- Carries a drone's small auxiliary battery behind and below the deck, where a hand reaches it from the rear.
- Datum: x from the part's middle, y forward from the deck's centre, z up from the frame tubes' axes.
- Hangs from a deck strip whose underside is at z = 17, between y = -100 and -84. M3 screws at x = ±24, y = -93.
- Passes between the rear tube (25 mm, axis at y = -122, z = 0) and a plate whose edge is at y = -99.
- Battery: 58 mm long fore and aft, 28 wide, 15 high, 52 g, on a 2 mm pad. A 20 mm strap holds it. Its plug and leads run forward at z = -28.
- Room: 41 mm to the right of the middle; down to z = -110.
- Vibration; outdoor air.
- 10 a year.

The tray has to start under the deck, drop through a 10.5 mm gap and turn back under the tube. Printed in nylon powder, that cranked shape is one piece without tooling, and the material insulates beside battery leads.

A lug with two 3.4 mm holes lies under the deck. From it a 3 mm wall drops just in front of the rear tube, with 2.5 mm to the tube's skin and 5 mm to the plate ahead. The shelf turns rearward at z = -55. That leaves nearly 40 mm under the tube, so the battery slides in from behind.

Strap slots, 24 x 3 mm, stand with their inner edges 28 mm apart, so the strap hugs the battery's sides. A 20 x 12 mm window in the wall lets plug and leads run straight forward.

The tray is 72 mm wide, which spaces the screws well and stays inside the room on the right. All walls are 3 mm, with 2.5 mm rounds where the wall meets lug and shelf.

CAD program (OpenSCAD, mm):

```openscad
// Yellow tray. Its wall hangs from the deck in front of the rear tube.

$fn = 96;
eps = 0.01;

M3_CLEAR = 3.4;
CLAMP_H = 17;
STRAP_SLOT = [24, 3];
YELLOW_W = 72;
YELLOW_Y = [-150, -107];  // the shelf's edge, and the wall in front of the rear tube
YELLOW_Z = -55;
YELLOW_T = 3;
YELLOW_CORNER = 6;
YELLOW_LUG = -87;  // the lug is under the deck
YELLOW_SCREWS = [24, -93];
YELLOW_STRAP = -123;
SMALL_PACK = [28, 58, 15];
YELLOW_WINDOW = [20, 12];
YELLOW_WINDOW_Z = -28;

edge = YELLOW_Y[0];
wall = YELLOW_Y[1];
floor_z = YELLOW_Z + YELLOW_T;
t = YELLOW_T;
bend_r = 2.5;
window_r = 3;

// Points of a bend from angle a to angle b
function arc(x, y, a, b, n = $fn / 4) =
    [for (i = [0:n]) let (w = a + (b - a) * i / n)
        [x + bend_r * cos(w), y + bend_r * sin(w)]];

// Side view: y to the right, z up
module profile() {
    polygon(concat(
        [[edge, YELLOW_Z]],
        arc(wall + t - bend_r, YELLOW_Z + bend_r, -90, 0),
        arc(wall + t + bend_r, CLAMP_H - t - bend_r, 180, 90),
        [[YELLOW_LUG, CLAMP_H - t], [YELLOW_LUG, CLAMP_H]],
        arc(wall + bend_r, CLAMP_H - bend_r, 90, 180),
        arc(wall - bend_r, floor_z + bend_r, 0, -90),
        [[edge, floor_z]]
    ));
}

// Top view, with the shelf's outer corners rounded
module outline() {
    hull() {
        for (s = [-1, 1])
            translate([s * (YELLOW_W / 2 - YELLOW_CORNER), edge + YELLOW_CORNER])
                circle(YELLOW_CORNER);
        translate([-YELLOW_W / 2, wall])
            square([YELLOW_W, YELLOW_LUG - wall + 1]);
    }
}

module strap_slot() {
    hull()
        for (s = [-1, 1])
            translate([0, s * (STRAP_SLOT[0] - STRAP_SLOT[1]) / 2])
                circle(d = STRAP_SLOT[1]);
}

difference() {
    intersection() {
        rotate([90, 0, 90])
            linear_extrude(YELLOW_W + 2, center = true)
                profile();
        translate([0, 0, YELLOW_Z - 1])
            linear_extrude(CLAMP_H - YELLOW_Z + 2)
                outline();
    }

    for (s = [-1, 1])
        translate([s * (SMALL_PACK[0] + STRAP_SLOT[1]) / 2, YELLOW_STRAP, YELLOW_Z - eps])
            linear_extrude(t + 2 * eps)
                strap_slot();

    translate([0, wall + t + eps, YELLOW_WINDOW_Z])
        rotate([90, 0, 0])
            linear_extrude(t + 2 * eps)
                offset(r = window_r)
                    square([YELLOW_WINDOW[0] - 2 * window_r, YELLOW_WINDOW[1] - 2 * window_r], center = true);

    for (s = [-1, 1])
        translate([s * YELLOW_SCREWS[0], YELLOW_SCREWS[1], CLAMP_H - t - eps])
            cylinder(d = M3_CLEAR, h = t + 2 * eps);
}
```
